A warning sign has to stand high above a driverless tow vehicle, and this is the post that holds it. Heights are from the floor.

It is fixed between two flat plates: the upper face of the foot plate is at 886, the lower face of the head plate at 1,894. Each plate has a 30 mm cable hole on the post's axis, and the sign's 5 mm cable must run out of sight between them. Screw heads 13 across stand on the foot plate at ±45 by ±22 from the axis, and a hex key has to reach them.

Someone may shove the sign with 150 N from any side, at 1,970. The post itself may then bend by 3 mm at its top. Make it yellow; 30 a year, indoors.

Stiffness decides the section here. A square steel tube hides the cable, gives flat faces to weld to the plates, and only has to be sawn to 1,008 mm and painted.

The shove gives 150 x 1,084 = 163 N m at the foot. A 40 x 40 x 2 tube would survive that but bend by about 4 mm. At 60 x 60 x 2 the top moves about 1 mm. The stress is near 20 MPa for a square push and under 30 for a diagonal one, so plain S235 is enough and a thicker wall would only add weight high up.

The tube's faces lie 30 from the axis and the screw heads begin at 38.5. That leaves 8.5 mm for the weld and a key. The tube has no holes, as the cable enters and leaves through its open ends.

The model, in build123d:

```python
"""Mast. z = 0 is its lower end, on the foot plate, 886 above the floor."""

from build123d import *

TOP_Z = 880
MAST = 60
MAST_WALL = 2
MAST_FLANGE = (124, 76, 6)
SIGN_Z = 1900
MAST_L = SIGN_Z - TOP_Z - 2 * MAST_FLANGE[2]


def square_tube(size, wall, z0, z1):
    with BuildSketch(Plane.XY.offset(z0)) as section:
        RectangleRounded(size, size, 2 * wall)
        RectangleRounded(size - 2 * wall, size - 2 * wall, wall, mode=Mode.SUBTRACT)
    extrude(section.sketch, amount=z1 - z0)


with BuildPart() as mast:
    square_tube(MAST, MAST_WALL, 0, MAST_L)

result = mast.part
```
